On top of a robot's turning head, a cable trunk comes up through the middle and leaves towards the rear. This part holds the clamp that carries it there. Take the turning axis and the head's flat top as datum, x to the rear and y to the lower arm's side. Two M8 threads, 15 mm deep, stand at x = 122 and 150, y = 74. The clamp needs an upright face at y = 43, looking towards -y. Its centre is at x = 190, 134 mm up, and its two 6.6 mm holes are 56 mm apart, one above the other. Its screws go in from the trunk's side, with no access behind. The trunk pulls with up to 50 N in any direction as the head turns. Expect oil mist. Annual need: 1,200.

An upright face above two vertical screws calls for an angle, so this is one sheet of 3 mm DC01 with a single 90° bend of 3 mm inside radius. It is laser-cut and powder-coated.

The foot points away from the trunk, so its M8 screws stay reachable once the cables are in. It is 58 mm wide where it narrows. A sideways pull of 50 N at 134 mm makes 6.7 N m, or 112 MPa through the two 9 mm screw holes, which mild steel bears.

The upright part is 176 mm high and reaches back to x = 214, which leaves almost 10 mm of metal above the upper clamp hole. Two 8.7 mm holes take M6 press nuts, so nobody has to hold a nut behind. The upper front corner is cut off at a slant.

The model, in OpenSCAD:

```openscad
/*
Head guard.

z = 0 is the head's flat top. x = 0 is the upright face at the brief's y = 43, and x runs towards the brief's -y.
y is the brief's x, counted from the turning axis.
*/

$fn = 96;

CLEAR_8 = 9;
SADDLE_PITCH = 56;
HEAD_DOME = 328;
GUARD_SCREWS = [[122, 74], [150, 74]];
SHEET_T = 3;
PRESS_NUT_HOLE = 8.7;  // self-clinching, M6
HEAD_GUARD_Y = 43;
HEAD_CLAMP = [190, 462];

BEND_R = SHEET_T;            // inside radius
BEND_END = SHEET_T + BEND_R; // where the bend runs into the flat legs
BEND_Y = [70, 164];
CORNER_R = 8;
INNER_R = 3;
eps = 0.5;

// Both legs in one outline: u < 0 is x on the foot, u > 0 is the height on the upstand.
module blank() {
    difference() {
        offset(r = -INNER_R) offset(delta = INNER_R)
            offset(r = CORNER_R) offset(delta = -CORNER_R)
                polygon([
                    [-44, 106], [-26, 106], [-26, BEND_Y[0]],
                    [150, BEND_Y[0]], [176, 96], [176, 214],
                    [14, 214], [14, BEND_Y[1]], [-44, BEND_Y[1]]
                ]);
        for (p = GUARD_SCREWS)
            translate([HEAD_GUARD_Y - p[1], p[0]]) circle(d = CLEAR_8);
        for (side = [-1, 1])
            translate([HEAD_CLAMP[1] - HEAD_DOME + side * SADDLE_PITCH / 2, HEAD_CLAMP[0]])
                circle(d = PRESS_NUT_HOLE);
    }
}

module foot() {
    linear_extrude(SHEET_T)
        intersection() {
            blank();
            translate([-100 - BEND_END, 0]) square([100, 300]);
        }
}

module upstand() {
    rotate([0, -90, 0])
        linear_extrude(SHEET_T)
            intersection() {
                blank();
                translate([BEND_END, 0]) square([200, 300]);
            }
}

function arc(r, from, to) = [
    for (i = [0 : 24])
        let (a = from + (to - from) * i / 24)
            [-BEND_END + r * cos(a), BEND_END + r * sin(a)]
];

// The bend reaches a little into both legs.
module bend() {
    translate([0, BEND_Y[1], 0])
        rotate([90, 0, 0])
            linear_extrude(BEND_Y[1] - BEND_Y[0])
                polygon(concat(
                    arc(BEND_END, -90, 0),
                    [[0, BEND_END + eps], [-SHEET_T, BEND_END + eps]],
                    arc(BEND_R, 0, -90),
                    [[-BEND_END - eps, SHEET_T], [-BEND_END - eps, 0]]
                ));
}

union() {
    foot();
    bend();
    upstand();
}
```
